Heights are from the upper rim of the barrel, on its axis.

- Job: closes the top of a powder extinguisher's pressure cylinder and carries its valve.
- Barrel: S355 steel, 180 mm outside, 1.6 mm wall, ending at height 0. The outsides must run flush, with a pressure-tight joint.
- A backing ring, 176.8 mm outside, reaches 8 mm up inside.
- Neck ring: 45 mm across, its underside at height 90, with a spigot 35.5 mm across and 6 mm long below that.
- A hook bracket sits on the outside between heights 19 and 39. It needs a plain cylinder of 90 mm radius and carries 140 N.
- Pressure: 27 bar at proof, no burst below 55 bar. The valve pulls the neck up with 2.2 kN at proof.
- Room inside: at least 1.6 litres.
- 200,000 a year.

The dome has to continue the barrel, so it takes the same S355 steel and 1.6 mm wall. Hoop stress in its straight part is 2.7 x 89.2/1.6 = 151 MPa at proof. The crown, with an outside radius of 150 mm, sees 2.7 x 149.2/3.2 = 126 MPa. A 25 mm knuckle joins the two; the burst test must prove it.

The straight part runs about 49 mm up from the rim, so the hook bracket lies wholly on a plain cylinder. The top is pressed flat over 49 mm, which gives the 45 mm neck ring a level seat. Its hole is 36 mm, 0.25 mm clear of the spigot all round.

The blank is about 280 mm across, 1.56 times the finished diameter, so one draw makes it. Trimming sets the rim for the weld. The hole is pierced after drawing, so the draw can't stretch it out of round.

The part in FreeCAD (millimetres):

```python
"""Dome. Heights here are from the floor under the extinguisher; the barrel's upper rim, the brief's height 0, is at 406."""

import FreeCAD as App
import Part
from FreeCAD import Vector
from math import atan2, cos, sin, sqrt

SHELL_R = 90
WALL = 1.6  # 151 MPa at the test pressure of 27 bar; it bursts at 84 bar or more
CROWN_R, KNUCKLE_R = 150, 25
SHELL_APEX = 498
SHELL_TOP = 496
DOME_RIM = 406  # a seamless shell is too deep for the press: a drawn dome is welded to a rolled barrel, whose long seam lies at the back
NECK_HOLE_D = 36


def dome_form(inset):
    """The dome's outside, or the room that lies inset within it."""
    r, crown, top, centre = SHELL_R - inset, CROWN_R - inset, SHELL_TOP - inset, SHELL_APEX - CROWN_R
    knuckle = KNUCKLE_R - inset
    flat = Vector(sqrt(crown**2 - (top - centre) ** 2), 0, top)
    # the knuckle's centre, from the crown's centre
    reach = CROWN_R - KNUCKLE_R
    x = SHELL_R - KNUCKLE_R
    z = sqrt(reach**2 - x**2)
    shoulder = Vector(x * crown / reach, 0, centre + z * crown / reach)

    # points halfway along the two arcs
    shoulder_angle = atan2(z, x)
    flat_angle = atan2(top - centre, flat.x)
    a = shoulder_angle / 2
    knuckle_mid = Vector(x + knuckle * cos(a), 0, centre + z + knuckle * sin(a))
    a = (shoulder_angle + flat_angle) / 2
    crown_mid = Vector(crown * cos(a), 0, centre + crown * sin(a))

    axis_bottom = Vector(0, 0, DOME_RIM)
    rim = Vector(r, 0, DOME_RIM)
    side_top = Vector(r, 0, centre + z)
    axis_top = Vector(0, 0, top)
    profile = Part.Wire([
        Part.LineSegment(axis_bottom, rim).toShape(),
        Part.LineSegment(rim, side_top).toShape(),
        Part.Arc(side_top, knuckle_mid, shoulder).toShape(),
        Part.Arc(shoulder, crown_mid, flat).toShape(),
        Part.LineSegment(flat, axis_top).toShape(),
        Part.LineSegment(axis_top, axis_bottom).toShape(),
    ])
    return Part.Face(profile).revolve(Vector(0, 0, 0), Vector(0, 0, 1), 360)


neck_hole = Part.makeCylinder(NECK_HOLE_D / 2, 2 * WALL, Vector(0, 0, SHELL_TOP - 2 * WALL))
dome = dome_form(0).cut(dome_form(WALL)).cut(neck_hole)

result = dome
Part.show(result)
```
